An elbow joint's output bearing and its gear ring must share one axis, and this part holds both. Lengths run from the bearing's front face. The bearing's outer ring is 80 mm across and 13 wide; a plate will press on its front.

The robot's cast link has a 100 mm bore down to a shoulder at 16, then 81 mm. The shoulder has eight M4 threads on a 90 mm circle, every 45° from 22.5°, except that the first and last stand at 18.5° and 341.5°.

The gear ring starts at 39. It is 69.98 across and 7.5 thick, with twelve 3.4 mm holes on a 62 mm circle from 0° and a 3 mm dowel through it at 15°. Behind it a motor housing with M3 threads starts at 43.6, and an O-ring 2 mm thick goes between. A steel cup 50.4 mm across flexes and turns inside. Peak torque is 82 N m. Make 200 a year.

Gear mesh and bearing have to be concentric, so both seats are bored in one turned piece of 6061, from thick tube to save chips.

The bearing seat is 12.8 mm deep for a 13 mm ring. The 0.2 mm that stands out is what the plate nips. A 99.92 mm flange centres the piece in the link and rests on its shoulder, and eight 4.5 mm holes repeat the uneven pattern, so it fits one way only.

Behind the flange the body slims to 80 mm. The gear ring enters a 70 mm register by 3 mm, and 1.6 mm is left to the motor housing to squeeze the O-ring.

Twelve M3 x 30 screws go in from the front. Their heads sit on a floor at 21.5, so 17.5 mm of housing and 7.5 of gear ring leave 5 mm in the thread. Each answers for 82,000 / 31 / 12 = 220 N. A 54 mm bore clears the cup by about 2 mm.

CAD program (CadQuery, mm):

```python
"""Gear housing 20. z runs rearward from the link's front face; the bearing's front face, from which the brief measures, lies at z = 7."""

import math
import cadquery as cq

NIP = 0.2
PILOT, PIN_PLAY = 0.08, 0.1  # play of a large pilot in a milled bore, and of a dowel in the piece that slides over it
EDGE = 0.5  # lead-in on turned and bored edges
CLEAR = {2.5: 2.9, 3: 3.4, 4: 4.5, 5: 5.5, 6: 6.6, 8: 9}
CLOCK = 4  # degrees by which a screw stands out of its pattern, so that a piece goes on one way only
CUP_LENGTH = 23
SPLINE_DOWEL = (3, 20)

# J3
body, roller_width = 80, 13
throat, plate, hub_collar, flange, circle, screw, screws = 73, 3, 3, 100, 90, 4, 8
pitch, spline, spline_width, register = 50.8, 70, 7.5, 3
spline_circle, spline_screw, spline_screws, spline_grip = 62, (3, 30), 12, 5

roller_z = screw + plate
roller_end = roller_z + roller_width
seat_z = roller_end + 3
spline_z = roller_end + hub_collar + CUP_LENGTH
rim_z = spline_z + register
spline_floor = spline_z + spline_width + spline_grip - spline_screw[1]


def on_circle(diameter, angles):
    return [(diameter / 2 * math.cos(math.radians(angle)), diameter / 2 * math.sin(math.radians(angle))) for angle in angles]


def case_spots():
    """The first and the last stand closer together, so that the piece goes into the link one way only."""
    first, *others, last = [(k + 0.5) * 360 / screws for k in range(screws)]
    return on_circle(circle, [first - CLOCK, *others, last + CLOCK])


def gear_housing():
    """Holds the crossed roller bearing in front and centres the circular spline behind."""
    front = roller_z + NIP
    flange_r, body_r = (flange - PILOT) / 2, body / 2
    throat_r, web_r, spline_r = throat / 2, (round(pitch) + 3) / 2, spline / 2

    # Half section (r, z). Outer corners are broken.
    shape = [
        (flange_r - EDGE, front), (flange_r, front + EDGE),
        (flange_r, seat_z - EDGE), (flange_r - EDGE, seat_z),
        (body_r, seat_z),
        (body_r, rim_z - EDGE), (body_r - EDGE, rim_z),
        (spline_r + EDGE, rim_z), (spline_r, rim_z - EDGE),
        (spline_r, spline_z),
        (web_r + EDGE, spline_z), (web_r, spline_z - EDGE),
        (web_r, spline_floor + EDGE), (web_r + EDGE, spline_floor),
        (throat_r, spline_floor),
        (throat_r, roller_end + EDGE), (throat_r + EDGE, roller_end),
        (body_r, roller_end),
        (body_r, front + EDGE), (body_r + EDGE, front),
    ]
    housing = cq.Workplane("XZ").polyline(shape).close().revolve(360, (0, 0), (0, 1))

    case_holes = (
        cq.Workplane("XY", origin=(0, 0, front))
        .pushPoints(case_spots())
        .circle(CLEAR[screw] / 2)
        .extrude(seat_z - front)
    )
    spline_holes = (
        cq.Workplane("XY", origin=(0, 0, spline_z))
        .polarArray(spline_circle / 2, 0, 360, spline_screws)
        .circle(CLEAR[spline_screw[0]] / 2)
        .extrude(spline_floor - spline_z)
    )
    dowel_hole = (
        cq.Workplane("XY", origin=(0, 0, spline_z))
        .pushPoints(on_circle(spline_circle, [180 / spline_screws]))
        .circle((SPLINE_DOWEL[0] + PIN_PLAY) / 2)
        .extrude(spline_floor - spline_z)
    )
    return housing.cut(case_holes).cut(spline_holes).cut(dowel_hole)


result = gear_housing()
```
